Close the flank of a disinfection robot's base between its front and rear posts, let warm air out, and give two corner covers and a sensor something to fix to.

All positions are from the middle between the posts, at mid-height of the covers; x runs along the robot.
- Posts: 30 mm wide, centred at x = −185 and 185, outer faces in one plane, with upright 8 mm slots. A third post at x = 65 backs the same plane.
- Covers: each laps the panel with M4 screws at x = ±90, heights ±52.
- Presence sensor: M16 barrel at x = 0, height 35.
- A drive wheel turns 6 mm outside the posts' faces; its top is 90 mm below the datum.
- The base's top plate lies 90 mm above the datum.
- Hands touch the edges; the surface is wiped with disinfectant.
- 40 a year.

Three posts back the panel in one plane, so a flat sheet without folds is enough. I cut it by laser from 1.9 mm 5052 and powder coat it.

It measures 400 × 176 mm. The length reaches the posts' outer edges, and the height leaves 2 mm under the top plate and above the wheel. Four 5.5 mm holes at x = ±185 and heights ±52 take M5 screws into the posts' slots. Four 5.4 mm holes at x = ±90 take pressed-in M4 nuts, because the sheet is too thin for a thread and its back can't be reached once fitted.

Five slots of 50 × 5 mm vent the base below the sensor's 16.2 mm hole. The rim and slots get a 0.4 mm chamfer on both faces, for hands and so that the powder holds on the edges. The panel is symmetrical end to end, so it fits either flank.

The part in CadQuery (millimetres):

```python
"""Side panel. Closes the recess between two corner covers."""

import cadquery as cq

SHEET = 1.9
EDGE_BREAK = 0.4
CLEAR = {3: 3.4, 4: 4.5, 5: 5.5, 6: 6.6, 8: 9, 10: 11}
CLINCH_HOLE = 5.4
GRID = 30
AXLE_Y = 125
POST_SPAN = 120  # the two posts that carry a drive
FRONT_POST_Y = AXLE_Y + POST_SPAN / 2
POD_Z = 340
POD_H = 176
POD_SCREW_Z, POD_SCREW_Y = (-52, 52), 90
SENSOR_HOLE = 16.2
SENSOR_Z = 375
VENT = (50, 5)
VENT_PITCH = 12
SIDE_PANEL_NUTS = [(a * POD_SCREW_Y, z) for a in (1, -1) for z in POD_SCREW_Z]


def drill(body, points, d):
    """The body with a pattern of plain holes through the sheet."""
    return body.cut(cq.Workplane("XY").pushPoints(points).circle(d / 2).extrude(SHEET))


vents = (
    cq.Workplane("XY", origin=(0, -25, 0))
    .rarray(1, VENT_PITCH, 1, 5)
    .slot2D(*VENT)
    .extrude(SHEET)
)
panel = (
    cq.Workplane("XY")
    .rect(2 * FRONT_POST_Y + GRID, POD_H)
    .extrude(SHEET)
    .edges("|Z")
    .fillet(3)
    .cut(vents)
)
panel = panel.faces("|Z").edges().chamfer(EDGE_BREAK)
panel = drill(panel, [(a * FRONT_POST_Y, z) for a in (1, -1) for z in POD_SCREW_Z], CLEAR[5])
panel = drill(panel, SIDE_PANEL_NUTS, CLINCH_HOLE)
panel = drill(panel, [(0, SENSOR_Z - POD_Z)], SENSOR_HOLE)

result = panel
```
